Please design the piece that switches a pool cleaner's water between two ducts. The flow throws it from seat to seat, up to about five times a second.

The datum is the centre line of a round recess, radius 5.3 mm, at the top of its chamber. Two flat seats run down from the recess, 26° to each side of the middle, tangent to it. In each seat is a port 30 mm wide, which begins 12 mm and ends 77 mm down the seat. The chamber is 63.7 mm wide at the datum and widens by 1° a side going down. Curved rails below keep the piece in, at a radius of 84.4 mm.

It must seal a port against 0.3 bar, leave at least 20 mm for dirt at the other, and not jam on sand. Chlorinated water. 30,000 a year.

A piece that is thrown five times a second should weigh almost nothing in water. PP does, and chlorinated water hardly harms it. It is injection moulded, parting at the lower shoulders so that no parting line crosses a sealing face.

It is a wedge that rocks on a 5 mm nose, with no pin for sand to jam. Its faces stand 15° from the middle, which leaves 11° of swing each way. With one port shut, the far edge is 83 × sin 22° = 31 mm off the other seat.

It reaches 83 mm from the datum, 1.4 mm short of the rails, and its faces overlap the ports by 5 to 6 mm at the ends. Its sides follow the chamber's 1° with 0.7 mm free.

Pockets from both sides leave 3 mm walls, which thin to 1.8 mm at the top of the nose, and a 2.5 mm web in the middle. The web stands right behind the port, where suction presses with about 0.03 × π/4 × 30 × 65 = 46 N.

The model, in CadQuery:

```python
"""Flapper. The loose wedge, hanging from its nose along -Z; it is cored from both sides to a middle web."""

import math
import cadquery as cq

WALL, DRAFT = 2.5, 0.6
BODY_DEPTH = 46
PIVOT_Z = 84
BODY_WALL = 3
RECESS_R, CHAMBER_HALF, CHAMBER_DRAFT = 5.3, 33.3, 1
CHAMBER_DEPTH = BODY_DEPTH - BODY_WALL
NOSE_R, FLAPPER_R, FLAPPER_ANGLE = 5, 83, 15
FLAPPER_WALL, SAND_GAP = 3, 0.7


def tan(degrees):
    return math.tan(math.radians(degrees))


def sin(degrees):
    return math.sin(math.radians(degrees))


def cos(degrees):
    return math.cos(math.radians(degrees))


def tapered_block(half_x, half_y, low, high, angle_x):
    """A block on the Z axis with these half sizes at z = 0, whose X sides lean in as z rises."""
    bottom, top = half_x - low * tan(angle_x), half_x - high * tan(angle_x)
    return (
        cq.Workplane("XZ")
        .polyline([(-bottom, low), (bottom, low), (top, high), (-top, high)])
        .close()
        .extrude(half_y, both=True)
    )


def flapper_pocket(reach=CHAMBER_HALF):
    nose, end = RECESS_R - FLAPPER_WALL - 0.3, FLAPPER_R - FLAPPER_WALL - 0.3
    foot = nose / cos(FLAPPER_ANGLE) + FLAPPER_R * tan(FLAPPER_ANGLE)
    side = (
        cq.Sketch()
        .polygon([
            (-foot, -FLAPPER_R),
            (foot, -FLAPPER_R),
            (0, nose / sin(FLAPPER_ANGLE)),
            (-foot, -FLAPPER_R),
        ])
        .circle(end, mode="i")
        .vertices()
        .fillet(nose - 0.3)
    )
    return (
        cq.Workplane("YZ", origin=(WALL / 2, 0, 0))
        .placeSketch(side)
        .extrude(reach, taper=-DRAFT)
        .faces("<X")
        .edges()
        .fillet(1)
    )


def face(along):
    return RECESS_R * cos(FLAPPER_ANGLE) + along * sin(FLAPPER_ANGLE), RECESS_R * sin(FLAPPER_ANGLE) - along * cos(FLAPPER_ANGLE)


shoulder, cheek = face(math.sqrt(FLAPPER_R ** 2 - RECESS_R ** 2)), face(6)
nose = (NOSE_R * cos(20), NOSE_R * sin(20))
half = CHAMBER_HALF - SAND_GAP - PIVOT_Z * tan(CHAMBER_DRAFT)
pocket = flapper_pocket()

flapper = (
    cq.Workplane("YZ")
    .moveTo(-nose[0], nose[1])
    .threePointArc((0, NOSE_R), nose)
    .lineTo(*cheek)
    .lineTo(*shoulder)
    .threePointArc((0, -FLAPPER_R), (-shoulder[0], shoulder[1]))
    .lineTo(-cheek[0], cheek[1])
    .close()
    .extrude(CHAMBER_HALF, both=True)
    .intersect(tapered_block(half, CHAMBER_DEPTH, -FLAPPER_R - 1, 2 * NOSE_R, CHAMBER_DRAFT))
    .cut(pocket)
    .cut(pocket.mirror("YZ"))
)

result = flapper
```
